Circuit board for one ±2 kV output, fed from 24 V; 1,000 a year.
- Datum: rear left corner; x right, y forward. Room on the case floor: 190 × 270 mm. The output leaves at the rear right.
- Two strings of three transistors run in series from a +2.35 kV rail to the output, and from there to a −2.35 kV rail. Both rails come from a transformer at the rear.
- Each transistor lies on a live sink at drain voltage, held by an M3 screw. From that screw the sink reaches 15.5 mm to each side, 11 mm towards the legs and 9 mm away.
- Legs, from the screw: gate (−5.45, −25), source (−2.9, −25), drain (5.45, −18).
- Transformer pins: a row of three, 10 mm apart, and a row of two, 20 mm apart; the rows are 25 mm apart. Output tab: two pins 5 mm apart.
- Creepage: 3 mm per kV under lacquer, 5 mm per kV at joints made later.
- The case and its M3 fixings are earthed.

The board is 176 × 252 mm of 1.6 mm FR4, etched and drilled. Creepage decides where things stand.

The first string runs forward along x 21 and the second comes back along x 87. Both rails then start near the transformer, and the output lies at the far turn. The sinks of the two strings are 35 mm apart; the full 4.7 kV needs 23.5 mm.

Within a string the pitch is 37 mm. Each source's leg hole then ends 2.2 mm from the next sink. That is safe, because a source and the next drain are joined and share one voltage. The drain hole is 9.3 mm from the source hole, against 7.3 mm needed for the 1.45 kV across one transistor.

Five M3 screws hold the board: four at the corners, and one near the middle at (118, 133) against sagging. That one is closest to a live sink: its washer is 13 mm away. Both lie bare on top of the lacquer, so they need 5 mm per kV, which is 11.8 mm for 2.35 kV. At (114, 133) the gap would be 9.2 mm, which is 2.6 mm short. The designers of the case floor and of the insulating sheet that lies there are asked to move this screw's standoff and the standoff's hole 4 mm to the right, from (114, 133) to (118, 133), to suit.

The part in OpenSCAD (millimetres):

```openscad
// Amplifier board.

$fn = 96;

M3_CLEAR = 3.2;
PCB = 1.6;
BOARD_HOLE = M3_CLEAR;
CORNER_R = 2;
AMP_OUTLINE = [0, 0, 176, 252];
AMP_HOLES = [[5, 5], [171, 5], [118, 133], [5, 247], [171, 247]];  // the middle screw's washer is 13 mm from the nearest live sink
STAGE_PITCH = 37;
SOURCE_STACK = [for (k = [0:2]) [21, 122 + k * STAGE_PITCH, 180]];  // x, y, turn
SINK_STACK = [for (k = [0:2]) [87, 222 - k * STAGE_PITCH, 0]];
STAGES = concat(SOURCE_STACK, SINK_STACK);
LEG_HOLE = 1.6;
LEGS = [[-5.45, -25], [-2.9, -25], [5.45, -18]];  // TO-247HV: gate, source, and the drain bent down short of them
OUTPUT_AT = [150, 23];
OUTPUT_PINS = [[0, -2.5], [0, 2.5]];
TRANSFORMER_AT = [54, 44];
BOBBIN_PINS = [[-10, -12.5], [0, -12.5], [10, -12.5], [-10, 12.5], [10, 12.5]];
PIN_HOLE = 1.1;

module holes(points, d) {
    for (p = points)
        translate(p) circle(d = d);
}

module plate(outline, points, hole_d = BOARD_HOLE) {
    difference() {
        translate([outline[0], outline[1]])
            offset(r = CORNER_R) offset(delta = -CORNER_R)
                square([outline[2] - outline[0], outline[3] - outline[1]]);
        holes(points, hole_d);
    }
}

linear_extrude(height = PCB)
    difference() {
        plate(AMP_OUTLINE, AMP_HOLES);
        for (s = STAGES)
            translate([s[0], s[1]]) rotate(s[2]) {
                circle(d = M3_CLEAR);
                holes(LEGS, LEG_HOLE);
            }
        translate(TRANSFORMER_AT) holes(BOBBIN_PINS, PIN_HOLE);
        translate(OUTPUT_AT) holes(OUTPUT_PINS, PIN_HOLE);
    }
```
